- Takes torque from a worm wheel to a chain sprocket: 55 N m running, 82 N m starting.
- Datum: the wheel's mid-plane, plus towards the sprocket.
- Wheel: bore 28 mm, hub from -16 to 16, key 8 x 7 x 25 mm. It needs a stop at -16.
- A loose spacer, bore 25.1 mm, fills 16 to 29.75.
- Two taper roller bearings, bore 25 mm: inner rings from -44.75 to -29.75 and from 29.75 to 44.75, each pushed towards the wheel.
- Lip seal for a 24 mm shaft, at 58.4 to 65.4.
- Sprocket: bore 22.225 mm, 4.76 mm square key 35 mm long, on 69 to 125. Chain pull 2,000 N at 103.
- The housing's blind end is at -48.5.
- 3,000 a year.

Chain pull governs. Just outside the front bearing it bends the 24 mm section with 2,000 N x 57 mm = 114 N m, or 84 MPa. C45 steel takes that without heat treatment of the whole shaft. The shaft is turned, its keyways milled, its seal track hardened and its seats ground.

A 34 mm collar stops the wheel on one side and the back bearing on the other. From there the diameters only fall towards the sprocket: 28, 25, 24 and 22.225 mm. Wheel, spacer, bearing and seal all go on from that end; the wheel and the bearing are pressed on, as their seats are 0.025 and 0.012 mm larger than their bores.

The wheel seat ends at 15.5, half a millimetre inside the hub, so the spacer presses on the wheel and not on the shaft. A 20 degree ramp leads the seal lip up to its track. The sprocket keyway is half the key deep; starting torque presses the key's side with about 120 MPa.

The model, in build123d:

```python
"""Output shaft."""

import math
from build123d import *

LIGHT = 0.025
SNUG = 0.012
EDGE = 0.4
RAMP_ANGLE = 20
WHEEL_HUB_L = 32
WHEEL_BORE = 28
WHEEL_KEY = (25, 8, 7)
WHEEL_KEY_SEAT = 10
INCH_KEY = (35, 4.76, 4.76)  # ANSI B17.1, 3/16 in square
CUP_Y = 46
B30205 = (25, 52, 16.25)
OUTPUT_SEAL = (24, 35, 7)
OUTPUT_D, OUTPUT_END, OUTPUT_SHOULDER, OUTPUT_KEY_AT, TRACK_D, COLLAR_D = 22.225, 125, 69, 103, OUTPUT_SEAL[0], 34
CENTRE_HOLE = 3
CONE_Y = CUP_Y - B30205[2]
OUTPUT_STEPS = (1 - CUP_Y, [(25 + SNUG, -CONE_Y), (COLLAR_D, -WHEEL_HUB_L / 2), (WHEEL_BORE + LIGHT, WHEEL_HUB_L / 2 - 0.5),
                            (25 + SNUG, CUP_Y), (TRACK_D, OUTPUT_SHOULDER), (OUTPUT_D, OUTPUT_END)], {OUTPUT_SHOULDER: (TRACK_D - OUTPUT_D) / 2})
CUT = Mode.SUBTRACT


def key_seat(d):
    """From the axis to the floor of a shaft's inch keyway, which is half the key deep at its sides."""
    return (math.sqrt(d**2 - INCH_KEY[1] ** 2) - INCH_KEY[2]) / 2


def outline(*corners):
    """A polygon; a third number rounds that corner."""
    with BuildSketch() as flat:
        Polygon(*[c[:2] for c in corners], align=None)
        for x, y, r in (c for c in corners if len(c) == 3):
            fillet(flat.vertices().sort_by_distance((x, y, 0))[0], r)
    return flat.sketch


def turn(*corners, mode=Mode.ADD):
    """Revolves a section of (radius, z) corners about z."""
    return revolve(Plane.XZ * outline(*corners), Axis.Z, mode=mode)


def shaft_section(start, steps, ramps, stock=None):
    """The outline of a stepped shaft with its centre holes and lead-ins; stock stands on the steps that it numbers."""
    corners = [(0, start + CENTRE_HOLE), (CENTRE_HOLE / math.sqrt(3), start)]
    for k, (d, end) in enumerate(steps):
        r = d / 2 + (stock or {}).get(k, 0)
        for z, way, beyond in ((start, 1, steps[:k][::-1]), (end, -1, steps[k + 1:])):
            foot = d / 2 - ramps.get(z, EDGE)
            ramp = [(foot, z), (r, z + way * (r - foot) / math.tan(math.radians(RAMP_ANGLE)))]
            proud = all(d > other for other, _ in (beyond[:1] if z in ramps else beyond))
            corners += ramp[::way] if proud else [(r, z)]
        start = end
    return [*dict.fromkeys((round(r, 4), z) for r, z in corners), (CENTRE_HOLE / math.sqrt(3), start), (0, start - CENTRE_HOLE)]


def key_place(seat, z):
    return Plane((seat, 0, z), x_dir=(0, 0, 1), z_dir=(1, 0, 0))


def keyway(key, seat, z):
    with BuildSketch(key_place(seat, z)) as slot:
        SlotOverall(*key[:2])
    extrude(slot.sketch, key[2], mode=CUT)


with BuildPart() as shaft:
    turn(*shaft_section(*OUTPUT_STEPS))
    keyway(WHEEL_KEY, WHEEL_KEY_SEAT, 0)
    keyway(INCH_KEY, key_seat(OUTPUT_D), OUTPUT_KEY_AT)  # in line with the wheel's

result = shaft.part
```
